An infrared remote receiver has to look out of the white sheet-metal brow of a projector. Datum: the brow's outer face and the middle of its opening, a slot with round ends, 38 x 18, in 1.5 mm sheet.

The receiver's eye is 5 across and sits 9.5 to the right of the middle, with its tip flush with the face. Its flange is 7 across and starts 4 behind the face. The projector begins 10 behind the face.

The part fills the opening and holds the receiver. It is wiped with disinfectant, and must not come loose when someone presses on it with 50 N. 400 a year.

This is a small visible piece with grooves and a step, at only 400 a year, so it is sintered in PA12 and painted to match the brow.

It goes in from behind. A flange of 44 x 24 overlaps the opening by 3 all round and is bonded to the back of the sheet. Only the adhesive resists a press from outside, but it has about 318 mm², so 50 N puts 0.16 MPa on it. The flange is 2.5 thick and ends 4 behind the face, just where the receiver's own flange needs a seat.

The body in the opening is 37 x 17, which leaves 0.5 all round for paint and placing. Its face lies 0.5 below the brow. Only a ring round the eye, 9 across, comes up flush, with a 5.2 bore for the 5 mm eye. Two curved and two straight grooves, 2 deep, mark the face.

The model, in CadQuery:

```python
"""Bezel."""

import math

import cadquery as cq

SHEET = 1.5
OVAL_W = 38
OVAL_H = 18
EYE_X = 9.5
EYE_D = 5


def around_eye(radius, angle):
    a = math.radians(angle)
    return (EYE_X + radius * math.cos(a), radius * math.sin(a))


flange = cq.Workplane("XY", origin=(0, 0, -SHEET)).slot2D(OVAL_W + 6, OVAL_H + 6).extrude(-2.5)
plug = cq.Workplane("XY", origin=(0, 0, -SHEET)).slot2D(OVAL_W - 1, OVAL_H - 1).extrude(SHEET - 0.5)
eye = cq.Workplane("XY", origin=(EYE_X, 0, -0.5)).circle(EYE_D / 2 + 2).extrude(0.5)

bezel = (
    flange.union(plug)
    .union(eye)
    .faces(">Z")
    .workplane(origin=(EYE_X, 0, 0))
    .hole(EYE_D + 0.2)
)

for start in (15, -80):
    mid, end = start + 32.5, start + 65
    arc_slot = (
        cq.Workplane("XY")
        .moveTo(*around_eye(5.5, start))
        .threePointArc(around_eye(5.5, mid), around_eye(5.5, end))
        .tangentArcPoint(around_eye(7.5, end), relative=False)
        .threePointArc(around_eye(7.5, mid), around_eye(7.5, start))
        .tangentArcPoint(around_eye(5.5, start), relative=False)
        .close()
        .extrude(-2.5)
    )
    bezel = bezel.cut(arc_slot)

slots = cq.Workplane("XY").pushPoints([(-12, 0), (-3, 0)]).slot2D(9, 1.5, 90).extrude(-2.5)

result = bezel.cut(slots)
```
